- Seal between the box and cover that keep a pool robot's motors and electronics dry.
- The box has a groove, 3 mm wide and 2 mm deep, with 0.5 mm radii at its floor. Its middle line is a rectangle of 76 x 238 mm with 10 mm corner radii.
- The cover is flat there and is screwed down until it touches the box's rim.
- Twelve screws: 45 mm apart along the sides, 90 mm across the ends.
- Outside pressure 0.3 bar at 3 m depth; each box is tested at 0.5 bar.
- Pool water up to 35 °C. The cover may be opened for repair and closed again.
- 20,000 a year.

Because the cover seats on the rim, the groove sets the squeeze and the screws can't crush the rubber. A height of 2.5 mm in a 2 mm groove gives 0.5 mm, or 20%.

The width is 2 mm. The section of 5.0 mm² fills about 85% of the groove, so the rubber has room to spread. The 0.5 mm left on each side also clears the radii at the groove's floor.

I mould it in NBR as a closed ring in the groove's own outline. A cord cut to length would have a joint, which could leak, and would have to be coaxed round the 10 mm corners. The mould parts at half the height, which keeps the flash off both sealing faces.

The model, in CadQuery:

```python
"""Box gasket."""

import cadquery as cq

BOX_SIZE = (76, 238)
BOX_R = 10
GASKET_WIDTH = 2
GASKET_HEIGHT = 2.5


def oblong(size, r, height, grow=0.0):
    return (
        cq.Workplane("XY")
        .rect(size[0] + 2 * grow, size[1] + 2 * grow)
        .extrude(height)
        .edges("|Z")
        .fillet(r + grow)
    )


def gasket_ring(width, height):
    """A band along the middle of the box's rim."""
    outer = oblong(BOX_SIZE, BOX_R, height, width / 2)
    inner = oblong(BOX_SIZE, BOX_R, height, -width / 2)
    return outer.cut(inner)


result = gasket_ring(GASKET_WIDTH, GASKET_HEIGHT)
```
